This is the upper body of a palm-sized tracked toy: it closes the chassis, roofs the moving tracks and carries the trim; 100,000 a year. Datum: floor, centre plane, midway between the axles (x sideways, y aft, z up, mm). The chassis rim is at z 36, 42.6 wide, ending at y 48.5; 2 mm screws rise from z 34 at (±17, −20) and (±5.5, 44.3). Each track fills x 23 to 37.6 up to z 40, with nubs on its outer side that reach x 38.6 and z 38.7, and rear bearing bosses, 9 across at y 29, z 20, reach x 22.8 and must be held down. A switch at y 29.8 pushes up a circuit board whose top is at z 35.4; trim is screwed on: the canopy at (±7.4, −17), the spine with its lamps at (±3.2, 19.6), the fins at (±16.3, 7.4), with 1.8 mm pegs at (±14, 29), and the rear wing at (±5.5, 33.6). The spine's 9.9 by 4.9 plug passes at y 13.8 on a ribbon 8.6 wide, a status window, 8.4 long in y and 2.2 wide, is glued in at y −33.4, and a hand may press with 100 N. In front, a separate nose carries the cannon, 25.4 across at z 27.2, and reaches z 39.9 at y −44.5.

Falls, a hand's push and a painted finish point to ABS, injection moulded with a 1.3 mm wall and drafted sides.

- **Fenders:** over the tracks the underside starts at z 41.2, which leaves 1.2 mm above them. Outside x 37.2 the edge droops to z 40.3, but the track's bevelled edge and nubs lie lower there, so the gap is no smaller. Windows pierce the fenders.
- **Seat:** a skirt stands on the chassis rim, so a push from above goes into the chassis walls. Four 4.2 mm posts take the screws in 1.6 mm pilots, 5.6 deep, and ribs tie the posts to the skirt.
- **Bearings:** a tongue on each side reaches down to the bearing boss and ends in a round saddle that holds it.
- **Board:** two posts end 0.05 mm above the board near the switch, so a press on the switch can hardly bow it.
- **Trim:** the canopy lies in a valley with its floor at z 41.6. Fin and wing bosses drop into wells, which locate them before the screws go in.
- **Plug:** the hole is 10.8 by 7 mm.

CAD program (CadQuery, mm):

```python
"""Shell."""

from math import radians, tan
import cadquery as cq

WALL = 1.3
THIN = 1.1
DRAFT = 0.6
UP, DOWN = (0, 0, 1), (0, 0, -1)
SIDES = (1, -1)
PILOT_D = 1.6
BOSS_D = 4.2
SMALL_CLEAR_D = 1.9
SMALL_BOSS_D = 3.6
PILOT_DEPTH = 5.6
PEG_D, PEG_PLAY, GLUE_PLAY = 1.8, 0.1, 0.1
AXLE_Y = 29
AXLE_Z = 20
HULL_X = 21.3
HULL_TOP = 36
STERN_Y = 48.5
CHEEK_Y1 = -24.2
BODY_SCREWS = [(17, -20), (5.5, 44.3)]
BODY_SEAT_Z = 34
PEAK, CORNER, SHOULDER = (5, -45.7, 42.2), (14.9, -48.8, 35.9), (16.1, -16.1, 47.2)
FENDER_FRONT, FENDER_REAR, FENDER_LIP, FENDER_TIP = (36.2, -3.8, 46.6), (33, 35.3, 45.1), (26.5, -19.8, 42.1), (41.6, -6.5, 41.4)
DECK_Z, DECK_FALL = 46.5, 0.04  # height at y = 0, and fall toward the tail
RIM_Z, BLEND_R, CORNER_R = 41.2, 45, 4
POST_Z, POST_T, POST_EDGE, HOOD_WALL_Y = 15.2, 1.3, ((-47.1, 15.2), (-42, 34.5)), -36.5
NECK = [(18.6, -28.8), (19.7, -26), (22.1, -23.3)]
FENDER_EDGE = [(38.6, -11.1), (40.6, -8.9), (41.4, -5.8), (36.6, 34.5), (33, 35.8), (26.2, 39.4)]
RIM_DROOP = ((37.2, 41.2), (39, 40.3))
WINDOW_Z = 42  # the window's walls end 2 above the track's top run
TAIL_Y, TAIL_Z = 36.2, 40.5
BROW_Y, BROW_Z = -40.2, 43.4
NOTCH_X0, NOTCH_X1, NOTCH_DEEP = 2.6, 3.7, 1.0
VALLEY_Z, VALLEY_LEAN = 41.6, 20
VALLEY = [(8, -40.3, 42.7), (16, -19.7, 46.2), (16.1, -16.1, 47.2), (14.2, -3.6, 46.7)]
WELL_X, WELL_Y = 12.3, 8.6  # the canopy's seat between the fins
WINDOW = [(33.6, -1.8), (30.8, 33.5), (23.6, 8.6)]
LEDGE, LEDGE_Z = [(30.6, 1.3), (29, 29), (18.6, 14.2)], 43.8
PYLON_X, PYLON = 21.8, [(20, 45.2), (36.1, 44.6), (33.8, 49.2), (30, 49.2)]
PANEL_LINES = [[(26.5, -20.6), (27.8, -14.1), (37.6, -6.9), (39, -4.6), (38.2, 0.8), (39.9, 2.8)], [(27.3, -10.3), (24.4, -3), (19.8, 0.6)]]
LINE_W, LINE_DEEP = 0.35, 0.25
STATUS_Y, STATUS_L, STATUS_W, STATUS_BEZEL = -33.4, 8.4, 2.2, (0.75, 0.35)
HARNESS_HOLE = (13.8, 10.8, 7)  # y, width, length: it passes the spine's plug
RIBBON_GUIDE = (4.8, -13, 6, 38.6)  # inner face, ends and lower edge of the ribs beside the spine's ribbon
HOLD_DOWN = (8.4, 28.8)  # posts that back the main board over its switch
CANOPY_SCREW = (7.4, -17)
SPINE_SCREW, SPINE_SEAT_Z, SPINE_BOARD_Z = (3.2, 19.6), 43, 46.75
FIN_SCREW, FIN_SEAT_Z, FIN_PEG = (16.3, 7.4), 43.8, (14, 29)
WING_BAR_Y = 33.6
WING_SCREW, WING_SEAT_Z = (5.5, WING_BAR_Y), 42.2
BUSH_BOSS_D = 9
BOARD_Z = 34.4
BOARD_T = 1.0


def deck(y):
    """Height of the shell's deck."""
    return DECK_Z - DECK_FALL * y


def offset(face, distance):
    """A face moved along its normal."""
    return cq.Plane(face.origin + face.zDir * distance, normal=face.zDir)


def facet(a, b, c, out=UP):
    """The face through three corners, looking toward out."""
    a, b, c = cq.Vector(a), cq.Vector(b), cq.Vector(c)
    normal = (b - a).cross(c - a)
    return cq.Plane(a, normal=normal if normal.dot(cq.Vector(out)) > 0 else normal * -1)


def ramp(a, b, out=UP):
    """A face across the tank through two (y, z) points."""
    return facet((0, *a), (0, *b), (1, *a), out)


def upright(a, b, z, lean):
    """A wall through two plan points at height z. The solid lies left of a to b, and lean tips the top toward it."""
    way = cq.Vector(b[1] - a[1], a[0] - b[0], 0).normalized()
    return cq.Plane(cq.Vector(a[0], a[1], z), normal=way + cq.Vector(0, 0, tan(radians(lean))))


def bound(x=None, y=None, z=None, out=1):
    """A square face at one coordinate, looking toward + or -."""
    return cq.Plane(cq.Vector(x or 0, y or 0, z or 0), normal=cq.Vector(*(out * (v is not None) for v in (x, y, z))))


def block(faces, wall=0, ends=()):
    """The solid behind all faces, each moved in by wall."""
    solid = cq.Workplane("XY", origin=(0, 0, 30)).box(200, 200, 200)
    for face in [*(offset(f, -wall) for f in faces), *ends]:
        solid = solid.cut(cq.Workplane(face).rect(800, 800).extrude(800))
    return solid


def prism(corners, z, z0, z1, lean):
    """An outline, anticlockwise at height z, carried from z0 to z1 with one lean, or one for each side."""
    count = len(corners)
    leans = lean if isinstance(lean, list) else [lean] * count
    walls = [upright(corners[k], corners[(k + 1) % count], z, leans[k]) for k in range(count)]

    def corner(k, level):
        (a, b, e), (c, d, f) = [(w.zDir.x, w.zDir.y, w.zDir.dot(w.origin) - w.zDir.z * level) for w in (walls[k - 1], walls[k])]
        return cq.Vector((e * d - b * f) / (a * d - b * c), (a * f - e * c) / (a * d - b * c), level)

    low, high = ([corner(k, level) for k in range(count)] for level in (z0, z1))
    loops = [low[::-1], high, *([low[k - 1], low[k], high[k], high[k - 1]] for k in range(count))]
    faces = [cq.Face.makeFromWires(cq.Wire.makePolygon(loop, close=True)) for loop in loops]
    return cq.Solid.makeSolid(cq.Shell.makeShell(faces))


def post(at, d, length, way=UP, draft=0.0):
    """A round post or hole of diameter d at its start, which narrows by draft along its way."""
    at, way = cq.Vector(*at), cq.Vector(*way)
    if draft:
        return cq.Solid.makeCone(d / 2, d / 2 - length * tan(radians(draft)), length, at, way)
    return cq.Solid.makeCylinder(d / 2, length, at, way)


def rib(x0, x1, y0, y1, z0, z1, draft=DRAFT):
    """A rib whose sizes hold at its free end z1, and which thickens toward its root z0."""
    return prism([(x0, y0), (x1, y0), (x1, y1), (x0, y1)], z1, min(z0, z1), max(z0, z1), draft if z1 > z0 else -draft)


def blade(outline, x, thickness, z):
    """A fin of that (y, z) outline at x, thickest at height z and drafted up and down from it."""
    plate = cq.Workplane("YZ", origin=(x, 0, 0)).polyline(outline).close().extrude(thickness, both=True)
    flanks = [
        cq.Plane(cq.Vector(x + side * thickness / 2, 0, z), normal=cq.Vector(side, 0, way * tan(radians(DRAFT))))
        for side in SIDES
        for way in SIDES
    ]
    return plate.intersect(block(flanks))


DECK = ramp((0, deck(0)), (TAIL_Y, deck(TAIL_Y)))
UNDER_DECK = ramp((0, deck(0)), (TAIL_Y, deck(TAIL_Y)), DOWN)


def shoulder_slope(wall):
    """All that lies under the hood's roof and the fender's front, which blend into each other."""
    roof, glacis = facet(PEAK, CORNER, SHOULDER).zDir, facet(SHOULDER, FENDER_FRONT, FENDER_LIP).zDir
    crease = roof.cross(glacis).normalized()
    middle = cq.Vector(SHOULDER) - (roof + glacis) * (wall / (1 + roof.dot(glacis))) - crease * 90
    fore, aft = crease.cross(roof) * 90, crease.cross(glacis) * 90
    fore, aft = fore * (-1 if fore.x > 0 else 1), aft * (1 if aft.x > 0 else -1)
    outline = [middle + fore, middle, middle + aft, middle + aft - roof * 90, middle + fore - roof * 90]
    section = cq.Face.makeFromWires(cq.Wire.makePolygon(outline, close=True))
    ridge = min(section.Vertices(), key=lambda v: (v.Center() - middle).Length)
    return cq.Solid.extrudeLinear(section.fillet2D(BLEND_R + wall, [ridge]), crease * 180)


def shell_mass(wall):
    """The left half of the upper body as a solid, with its skin moved in by wall."""
    flank = facet(FENDER_FRONT, FENDER_REAR, FENDER_TIP)
    brow_z = lambda y, deep=0: (y, PEAK[2] + (BROW_Z - PEAK[2]) * (y - PEAK[1]) / (BROW_Y - PEAK[1]) - deep)
    sunk = lambda corners, lean: [upright(a, b, deck(a[1]), -lean) for a, b in zip(corners, corners[1:] + corners[:1])]
    floor, valley_y = bound(z=VALLEY_Z, out=-1), VALLEY[-1][1]
    banks = [facet(a, b, cq.Vector(a) + cq.Vector(-tan(radians(VALLEY_LEAN)), 0, -1), (1, 0, 0)) for a, b in zip(VALLEY, VALLEY[1:])]
    mass = block([DECK, flank], wall, [bound(x=0, out=-1), bound(z=POST_Z, out=-1), bound(y=-52, out=-1), bound(y=52), bound(x=46)])
    mass = mass.intersect(shoulder_slope(wall))
    mass = (
        mass.edges()
        .filter(lambda e: e.Center().x > FENDER_FRONT[0] and e.Center().z > POST_Z + 5 and abs(e.Center().y - FENDER_TIP[1]) < 4)
        .sort(lambda e: e.Center().z)[-1]
        .fillet(CORNER_R - wall)
    )
    # the brow over the cannon, and its notch
    mass = mass.cut(block([ramp(brow_z(PEAK[1]), brow_z(BROW_Y), DOWN)], -wall, [bound(y=BROW_Y + 2)]))
    notch = [ramp(brow_z(PEAK[1], NOTCH_DEEP), brow_z(BROW_Y, NOTCH_DEEP), DOWN),
             facet((NOTCH_X0, *brow_z(PEAK[1], NOTCH_DEEP)), (NOTCH_X0, *brow_z(BROW_Y, NOTCH_DEEP)), (NOTCH_X1, *brow_z(BROW_Y)), DOWN)]
    mass = mass.cut(block(notch, -wall, [bound(y=BROW_Y + 1.9)]))
    # the valley and the well that the canopy lies in
    mass = mass.cut(block([floor, ramp((BROW_Y, BROW_Z), (BROW_Y + 2, VALLEY_Z), DOWN), *banks, upright((1, valley_y), (0, valley_y), deck(valley_y), -3)], -wall))
    mass = mass.cut(block([floor, upright((WELL_X, 0), (WELL_X, 1), DECK_Z, -3), upright((1, WELL_Y), (0, WELL_Y), VALLEY_Z, -1)], -wall, [bound(y=valley_y - 3, out=-1)]))
    # the tail's slope, and the window through the fender with its ledge
    mass = mass.cut(block([ramp((TAIL_Y, deck(TAIL_Y)), (STERN_Y, TAIL_Z), DOWN)], -wall, [bound(x=HULL_X + 0.2)]))
    mass = mass.cut(block([bound(z=LEDGE_Z, out=-1), *sunk(LEDGE, 6)], -wall))
    return mass.cut(block(sunk(WINDOW, 3), -wall, [bound(z=RIM_Z - 1 + wall / 2, out=-1)]))


def groove_band(line, width, z0, z1):
    """An upright band along a line in plan."""
    band = cq.Workplane("XY", origin=(0, 0, z0)).pushPoints(line[1:-1]).circle(width * 1.1 / 2).extrude(z1 - z0)
    for a, b in zip(line, line[1:]):
        a, b = cq.Vector(*a, 0), cq.Vector(*b, 0)
        way = (b - a).normalized() * (width / 2)
        across = cq.Vector(-way.y, way.x, 0)
        ends = [(p.x, p.y) for p in (a - across, b - across, b + across, a + across)]
        band = band.union(cq.Workplane("XY", origin=(0, 0, z0)).polyline(ends).close().extrude(z1 - z0))
    return band


skin, room, inside = shell_mass(0), shell_mass(WALL), shell_mass(WALL / 2)
side_x = HULL_X + (RIM_Z - HULL_TOP) * tan(radians(DRAFT))
plan = [(-1, PEAK[1]), PEAK[:2], CORNER[:2], *NECK, FENDER_LIP[:2], *FENDER_EDGE, (side_x, TAIL_Y - 0.2), (side_x, STERN_Y + 0.05), (-1, STERN_Y + 0.05)]
leans = [-DRAFT, -1.5, DRAFT] + [-DRAFT] * (len(plan) - 3)
skirt = [upright((HULL_X - WALL, 0), (HULL_X - WALL, 1), HULL_TOP, DRAFT), upright((1, STERN_Y - WALL), (0, STERN_Y - WALL), HULL_TOP, DRAFT)]
skirt_front = upright((0, CHEEK_Y1 + 0.9), (1, CHEEK_Y1 + 0.9), HULL_TOP, -DRAFT)
tongue, wells = BUSH_BOSS_D / 2, [(FIN_SCREW, FIN_SEAT_Z), (WING_SCREW, WING_SEAT_Z)]

# all that hangs from the skin's inside
fittings = block([skirt_front, bound(z=HULL_TOP, out=-1), upright((HULL_X, 0), (HULL_X, 1), HULL_TOP, -DRAFT), bound(y=STERN_Y + 1)])
fittings = fittings.cut(block(skirt))
# a saddle closes the chassis over the output shaft, and takes the rear wheel's load from its bearing
fittings = fittings.union(rib(HULL_X - 1.75, HULL_X - 0.25, AXLE_Y - tongue + 0.15, AXLE_Y + tongue - 0.15, 47, AXLE_Z + tongue / 2, 0.5))
fittings = fittings.cut(post((HULL_X, AXLE_Y, AXLE_Z), BUSH_BOSS_D + 0.05, 2, (-1, 0, 0)))
x, y0, y1, z = RIBBON_GUIDE
fittings = fittings.union(rib(x, x + THIN, y0, y1, VALLEY_Z, z))
for x, y in BODY_SCREWS:
    fittings = fittings.union(post((x, y, BODY_SEAT_Z), BOSS_D, 13, draft=-DRAFT))
(x0, y0), (x1, y1) = BODY_SCREWS
fittings = fittings.union(rib(x0, HULL_X - 0.8, y0 - 0.5, y0 + 0.5, 47, HULL_TOP + 0.3))
fittings = fittings.union(rib(x1 - 0.5, x1 + 0.5, y1, STERN_Y - 0.8, 47, HULL_TOP + 0.3))
fittings = fittings.union(post((*HOLD_DOWN, BOARD_Z + BOARD_T + 0.05), 2.4, 12, draft=-DRAFT))
for at, z in wells:
    fittings = fittings.union(post((*at, z - THIN), SMALL_BOSS_D + 2.2, 4, draft=-1))
fittings = fittings.union(post((*SPINE_SCREW, SPINE_SEAT_Z), SMALL_BOSS_D + 0.4, 2.5, draft=-1))
fittings = fittings.union(post((*FIN_PEG, deck(FIN_PEG[1]) - 3), PEG_D + 2, 2.5, draft=-1))
fittings = fittings.intersect(inside)

half = skin.cut(room)
# the post beside the cannon, and the wall that closes the fender's end
wall = skin.intersect(block([offset(upright(NECK[0], CORNER, CORNER[2], -DRAFT), POST_T), upright((1, HOOD_WALL_Y), (0, HOOD_WALL_Y), CORNER[2], -1), bound(x=HULL_X)]))
half = half.union(wall.cut(block([bound(z=POST_EDGE[1][1]), ramp(*POST_EDGE, (0, -1, 0))])))
end = [*FENDER_EDGE[3:], (side_x, TAIL_Y - 0.2)]
half = half.union(skin.intersect(prism([(42, 44), (side_x - 0.5, 44), (side_x - 0.5, end[-1][1] - 1.9), *((x, y - 1.5) for x, y in end[-2::-1]), (42, end[0][1] - 2.2)], RIM_Z, RIM_Z - 2, 48, -DRAFT)))
# room for the track
(x0, z0), (x1, z1) = RIM_DROOP
half = half.cut(block([bound(z=RIM_Z), facet((x0, 0, z0), (x1, 0, z1), (x1, 1, z1)), bound(x=HULL_X + 0.7, out=-1)]))
half = half.cut(block([bound(z=z1), bound(x=x0, out=-1)]))
half = half.cut(block([bound(z=RIM_Z), bound(x=HULL_X - 1.9, out=-1), bound(y=0, out=-1), bound(y=TAIL_Y + 1), bound(x=HULL_X + 1)]))
half = half.cut(block([upright(a, b, deck(a[1]), -3) for a, b in zip(WINDOW, WINDOW[1:] + WINDOW[:1])], -WALL - 0.3, [bound(z=WINDOW_Z), bound(y=AXLE_Y + 3.5)]))
half = half.union(fittings)
half = half.intersect(prism(plan, RIM_Z, POST_Z - 1, 50, leans))
groove_floor = shell_mass(LINE_DEEP)
for line in PANEL_LINES:
    half = half.cut(groove_band(line, LINE_W, RIM_Z, 49).cut(groove_floor))
half = half.union(blade(PYLON, PYLON_X, 1.8, deck(TAIL_Y) - 1).intersect(block([UNDER_DECK], -0.3)))
half = half.union(post((*SPINE_SCREW, SPINE_BOARD_Z), SMALL_BOSS_D, 1.5, DOWN))
holes = [post((x, y, BODY_SEAT_Z), PILOT_D, PILOT_DEPTH) for x, y in BODY_SCREWS]
holes += [post((*at, VALLEY_Z - 2), SMALL_CLEAR_D, 8) for at in (CANOPY_SCREW, SPINE_SCREW, FIN_SCREW, WING_SCREW)]
holes += [post((*at, z), SMALL_BOSS_D + 0.2, 4, draft=-1) for at, z in wells]
holes += [post((*FIN_PEG, deck(FIN_PEG[1]) - 4), PEG_D + PEG_PLAY, 5)]
for hole in holes:
    half = half.cut(hole)

shell = half.union(half.mirror("YZ"))
bezel_w, bezel_h = STATUS_BEZEL
shell = shell.union(
    cq.Workplane("XY", origin=(0, STATUS_Y, VALLEY_Z))
    .slot2D(STATUS_L + 2 * bezel_w, STATUS_W + 2 * bezel_w, 90)
    .extrude(bezel_h, taper=20)
)
shell = shell.cut(
    cq.Workplane("XY", origin=(0, STATUS_Y, VALLEY_Z + bezel_h))
    .slot2D(STATUS_L + GLUE_PLAY, STATUS_W + GLUE_PLAY, 90)
    .extrude(-WALL - bezel_h)
)
shell = shell.cut(
    cq.Workplane("XY", origin=(0, HARNESS_HOLE[0], DECK_Z))
    .rect(*HARNESS_HOLE[1:])
    .extrude(-3)
    .edges("|Z")
    .fillet(1)
)

result = shell
```
